A floor-standing process cabinet of 544 kg needs a vertical member at each of its four corners, 160 a year. Each stands between horizontal rails of 50 mm square section, 1675 mm apart face to face, and is welded to them. Further 50 mm rails meet it between these, centred 702 mm above its lower end, and at the rear corners also at 728.5 mm.

Panels are held by M5 screws in its outward side face, in two vertical rows 12 mm either side of the middle. Heights from the lower end are: side panels, 43.5, 453.5, 783.5, 1273.5 and 1643.5; rear panels, 43.5, 363.5, 623.5, 783.5, 1273.5, 1643.5 and 453.5; front panels, 43.5, 363.5, 623.5, 783.5, 1273.5, 1423.5 and 1643.5. Side panels use the row farther from the cabinet's corner. On an uneven floor two diagonal corners may carry everything.

With two corners carrying the machine, each sees 2.7 kN. A 50 x 50 x 3 mm steel tube has about 510 mm² left beside a pair of screw holes, so the stress is only 5 MPa. The size follows the rails instead: equal widths give flush faces and simple welds all round.

The tube is sawn square to 1675 mm and needs no other shaping. The 3 mm wall takes M5 threads directly, nearly four turns, enough for sheet-metal panels and without nuts inside a closed tube.

The four corners ask for different sets of holes. Together they use eight heights, so every post is tapped at all eight in both rows: sixteen holes. The rows lie symmetrically about the middle, so a half turn takes the same post from one side of the cabinet to the other. A few spare holes cost less than sorting four kinds of post at the welding jig. Mild steel S235 welds readily, and the post is powder-coated with the finished frame.

The model, in build123d:

```python
"""Post."""

from build123d import *

X, Y, Z = Vector(1, 0, 0), Vector(0, 1, 0), Vector(0, 0, 1)
BOTH = (-1, 1)
HEIGHT = 1778
SKIRT = 95
TOP = SKIRT + HEIGHT
SKIN = 1.5
TUBE = 50
TUBE_WALL = 3
TUBE_R = 6
FRAME_Z0, FRAME_Z1 = SKIRT + SKIN, TOP - SKIN
POST_Z0, POST_Z1 = FRAME_Z0 + TUBE, FRAME_Z1 - TUBE
SCREW_ROW = 12  # two rows of panel screws, either side of a post's middle
PANEL_SCREWS = {"lower rear": (190, 510), "service": (600, 770), "upper rear": (930, 1420, 1790),
                "lower front": (190, 510, 770), "fascia": (930, 1420), "control": (1570, 1790),
                "side": (190, 600, 930, 1420, 1790)}
PANEL_LEVELS = sorted({z for row in PANEL_SCREWS.values() for z in row})


def at(point, z=Z, x=None):
    """The place at a point whose z axis runs along z."""
    z = Vector(z)
    x = x if x is not None else Y if abs(z.X) > 0.999 else -X if z.Y > 0.999 else X
    return Plane(origin=point, x_dir=x, z_dir=z).location


def boss(d, places, way, length, mode=Mode.ADD):
    with Locations(*[at(place, way) for place in places]):
        Cylinder(d / 2, length, align=(Align.CENTER, Align.CENTER, Align.MIN), mode=mode)


def drill(d, places, way, depth):
    boss(d, places, way, depth, Mode.SUBTRACT)


def box_tube(size, plane, length):
    with BuildSketch(plane) as section:
        RectangleRounded(size, size, TUBE_R)
        RectangleRounded(size - 2 * TUBE_WALL, size - 2 * TUBE_WALL, TUBE_R - TUBE_WALL, mode=Mode.SUBTRACT)
    extrude(section.sketch, length)


with BuildPart() as post:
    box_tube(TUBE, Plane.XY, POST_Z1 - POST_Z0)
    drill(5, [(TUBE / 2, side * SCREW_ROW, z - POST_Z0) for side in BOTH for z in PANEL_LEVELS], -X, TUBE_WALL)

result = post.part
```
